- Body of a bellows-sealed shut-off valve in a nitrogen line; four of them in series share a 1 bar pressure loss with the rest of the plant at 0.137 m³/s.
- Datum: the point where the stem's axis crosses the line's axis, at 45°.
- Line: 101.6 x 2.1 mm tube, ending 150 mm before and 250 mm after the datum. The welding head needs 40 mm of plain tube at each end.
- Plug: 128 mm in diameter, lifts 40 mm along the stem. Its polyimide seal presses a bead, 116 to 119 mm in diameter, on a flat seat through the datum, square to the stem.
- Bonnet: 200 mm flange, 175 mm up the stem, with six M12 screws on a 176 mm circle, a 149.8 mm spigot and a metal ring 160 mm outside, squeezed to 3 mm.
- 14 bar design pressure; the bonnet is pulled by 28 kN from gas and 25 kN from the closing spring.
- Helium-tight, 1 ppb purity. 140 a year.

The line may lose little pressure, so the passage runs straight through and the stem leans at 45°. The port is 80 mm. Cut by the slanting seat it becomes an oval 80 / sin 45° = 113 mm long, which just fits inside the 116 mm bead; a port over 82 mm would break into the sealing face.

The chamber is bored to 150 mm, leaving 11 mm round the plug for gas. Its flat floor is the seat, so chamber and seat are machined in one setting.

I forge the body in 316L: dense metal for helium tightness, and a solid block would weigh about 180 kg, mostly turned into chips. At 140 a year that pays for dies. They part on the plane of both axes.

Below the flange the chamber's wall is at least 11 mm: 1.4 x 150 / (2 x 11) = 9.5 MPa. Six blind M12 threads, 21 mm deep, hold the bonnet's 53 kN and squeeze the ring. I allow 100 N/mm for the ring, 49 kN on its 490 mm round: (53 + 49) / 6 = 17 kN each, less than the 25 kN to which a stainless M12 screw can be tightened. A 3 mm recess sets the ring's squeeze. Both ends are turned to 101.6 x 2.1 mm for 40 mm.

The part in CadQuery (millimetres):

```python
"""Main body."""

from math import cos, hypot, radians, sin, tan
import cadquery as cq

LINE_D, LINE_WALL = 101.6, 2.1
STEM_ANGLE = 45
RING_T = 3
FORGE_STOCK, FORGE_END, FORGE_DRAFT, FORGE_BLEND = 3, 3.9, 3.2, 5
PORT, CHAMBER = 80, 150
BACK, FRONT, STUB = 150, 250, 40
WALL, SUNK, FACE = 12, 4, 175
FLANGE, CIRCLE = 200, 176
BOLTS, BOLT, BOLT_TAP = 6, 12, 21
COARSE = {3: 0.5, 4: 0.7, 5: 0.8, 6: 1, 8: 1.25, 10: 1.5, 12: 1.75, 16: 2, 20: 2.5, 24: 3, 30: 3.5}  # ISO 261 pitches
TILT = 90 - STEM_ANGLE
STEM = cq.Plane(
    origin=(0, 0, 0),
    xDir=(cos(radians(TILT)), 0, -sin(radians(TILT))),
    normal=(sin(radians(TILT)), 0, cos(radians(TILT))),
)


def core_hole(d, depth):
    """Diameter and depth of the drilled hole for a blind coarse thread."""
    return round(d - COARSE[d], 1), depth + 2 * COARSE[d]


def drafted_end(crest, way, d):
    """The block to cut from a barrel's end, which leaves two faces that fall away from the parting."""
    eaves = crest - way * d * tan(radians(FORGE_DRAFT))
    return (
        cq.Workplane("YZ", origin=(-d, 0, 0))
        .polyline([(0, crest), (d, eaves), (d, crest + way * d), (-d, crest + way * d), (-d, eaves)])
        .close()
        .extrude(2 * d)
    )


def valve_forging():
    """Two barrels that meet in a Y. It parts on the plane of their axes; each half of the wider one is sunk below it, for draft."""
    run, under = LINE_D + 2 * FORGE_STOCK, FACE - 1.5 * BOLT_TAP
    barrel, flange = CHAMBER + 2 * (WALL + SUNK), FLANGE + 2 * SUNK

    stem_barrel = (
        cq.Workplane("XZ")
        .polyline([(0, WALL), (barrel / 2, WALL), (barrel / 2, under - 2 * WALL),
                   (flange / 2, under), (flange / 2, FACE + 30), (0, FACE + 30)])
        .close()
        .revolve(360, (0, 0, 0), (0, 1, 0))
        .edges("%CIRCLE and (not <Z)")
        .fillet(2 * FORGE_BLEND)
        .union(cq.Workplane("XY", origin=(0, 0, WALL)).sphere(barrel / 2, angle1=-90, angle2=0))
        .cut(drafted_end(FACE + 3 * FORGE_STOCK, 1, flange))
        .rotate((0, 0, 0), (0, 1, 0), TILT)
        .translate((0, -SUNK, 0))
    )
    run_barrel = (
        cq.Workplane("XY", origin=(0, 0, -BACK - 10))
        .circle(run / 2)
        .extrude(BACK + FRONT + 20)
        .cut(drafted_end(-BACK - FORGE_END, -1, run))
        .cut(drafted_end(FRONT + FORGE_END, 1, run))
        .rotate((0, 0, 0), (0, 1, 0), 90)
    )

    def in_the_crotch(edge):
        """True for the curves where the stem barrel meets the run barrel."""
        p = edge.positionAt(0.5)
        return (edge.geomType() != "LINE" and abs(hypot(p.y, p.z) - run / 2) < 0.01
                and STUB - BACK < p.x < FRONT - STUB / 2)

    half = cq.Workplane("XZ").rect(4 * FRONT, 4 * FRONT).extrude(-FRONT)
    return (
        run_barrel.union(stem_barrel)
        .edges()
        .filter(in_the_crotch)
        .fillet(FORGE_BLEND)
        .intersect(half)
        .mirror("XZ", union=True)
    )


inner = LINE_D - 2 * LINE_WALL
x0, x1, taper = STUB - BACK, FRONT - STUB, (inner - PORT) / 2
passage = [(-BACK, 0), (-BACK, inner / 2), (x0, inner / 2), (x0 + taper, PORT / 2),
           (x1 - taper, PORT / 2), (x1, inner / 2), (FRONT, inner / 2), (FRONT, 0)]

body = valve_forging().intersect(
    cq.Workplane("XY")
    .box(x1 - x0, 2 * FLANGE, 3 * FLANGE, centered=False)
    .translate((x0, -FLANGE, -FLANGE))
)

# ends for the orbital welding head
body = body.union(cq.Workplane("YZ", origin=(-BACK, 0, 0)).circle(LINE_D / 2).extrude(BACK + FRONT))
body = body.cut(cq.Workplane("XY").polyline(passage).close().revolve(360, (0, 0, 0), (1, 0, 0)))

for d, floor in ((FLANGE + 2 * SUNK + 1, FACE), (CHAMBER + 10, FACE - RING_T), (CHAMBER, 0)):
    body = body.cut(cq.Workplane(STEM).workplane(offset=floor).circle(d / 2).extrude(2 * FACE - floor))

for d, depth in ((BOLT, BOLT_TAP), core_hole(BOLT, BOLT_TAP)):
    body = body.cut(
        cq.Workplane(STEM)
        .workplane(offset=FACE)
        .polarArray(CIRCLE / 2, 180 / BOLTS, 360, BOLTS)
        .circle(d / 2)
        .extrude(-depth)
    )

result = body
```
